Inside a robot arm's outer link, a small servo drives the tool shaft's lift through a toothed belt. This part holds the servo and lets the belt be tensioned. Positions are from the arm's joint axis, x toward the tool shaft.
- Servo: axis at (79.0, 23.0), standing on top with its shaft down; 40 mm flange, 30 mm pilot 2.5 mm high, two M4 screws on a 46 mm circle.
- Belt: runs below to the tool shaft at (175, 0). It pulls 58 N at the drive's peak, plus its tension.
- Support: three M4 posts of equal height at (53, 8), (62, 50) and (98, 49).
- Adjustment: 1.5 mm each way along the belt.
- Room: x 43 to 110, y 0.5 to 58, the adjustment included.
- Four a year.

Everything here lies in one plane, so a flat plate does it: 4.76 mm mild steel, laser-cut, tapped and zinc-plated. Steel this thick gives the servo's M4 screws nearly seven turns of thread without nuts, which could not be reached once the belt is on.

The 30.3 mm hole takes the servo's pilot. Three slots, 5 mm wide and 7 mm long, lie over the posts. They all point along the line to the tool shaft, so a 4 mm screw leaves 1.5 mm of travel each way and the servo moves straight along its belt.

The servo's axis lies 6 mm outside the triangle of the posts, a small overhang for a steel plate held by three screws. The outline is a five-sided shape drawn close round the slots and the motor, with 4 mm corners. That keeps it inside the cover at both ends of the adjustment.

The model, in OpenSCAD:

```openscad
// Lift plate.

$fn = 96;

eps = 0.01;

LINK_2 = 175;

SERVO_PCD = 46;
SERVO_PILOT = 30;

QUILL = [LINK_2, 0];
PLATE_T = 4.76;

// Lift belt: pitch, teeth, driven and driving pulley
BELT_PITCH = 3;
BELT_TEETH = 106;
BELT_BIG = 48;
BELT_SMALL = 32;

LIFT_WAY = 166.5;
LIFT_POSTS = [[53, 8], [62, 50], [98, 49]];

function polar(radius, angle, at = [0, 0]) = at + radius * [cos(angle), sin(angle)];

function bolt_circle(diameter, count, start = 0, at = [0, 0]) =
    [for (k = [0 : count - 1]) polar(diameter / 2, start + 360 * k / count, at)];

function pitch_radius(pitch, teeth) = pitch * teeth / (2 * PI);

// Distance between the pulleys, refined from a first guess
function belt_span(pitch, teeth, r1, r2, span, rounds = 30) =
    rounds == 0 ? span :
    let (
        a = asin((r1 - r2) / span),
        wrap = PI * (r1 * (1 + a / 90) + r2 * (1 - a / 90))
    )
    belt_span(pitch, teeth, r1, r2, (pitch * teeth - wrap) / (2 * cos(a)), rounds - 1);

LIFT_SPAN = belt_span(
    BELT_PITCH, BELT_TEETH,
    pitch_radius(BELT_PITCH, BELT_BIG),
    pitch_radius(BELT_PITCH, BELT_SMALL),
    BELT_PITCH * BELT_TEETH / 3
);
LIFT_MOTOR = polar(LIFT_SPAN, LIFT_WAY, QUILL);

module bore(diameter, low, high, at = [[0, 0]]) {
    for (p = at)
        translate([p[0], p[1], low - eps])
            cylinder(d = diameter, h = high - low + 2 * eps);
}

// A polygon with its outer corners rounded
module outline(points, radius) {
    offset(r = radius) offset(delta = -radius) polygon(points);
}

module plate_slots(posts, way, low, high) {
    for (at = posts)
        hull() {
            bore(5, low, high, [polar(1, way, at), polar(-1, way, at)]);
        }
}

difference() {
    linear_extrude(height = PLATE_T)
        outline([[45.5, 1.5], [101, 1.5], [106.5, 56], [55, 57], [45.5, 30]], 4);
    bore(SERVO_PILOT + 0.3, 0, PLATE_T, [LIFT_MOTOR]);
    bore(4, 0, PLATE_T, bolt_circle(SERVO_PCD, 2, 45, LIFT_MOTOR));
    plate_slots(LIFT_POSTS, LIFT_WAY, 0, PLATE_T);
}
```
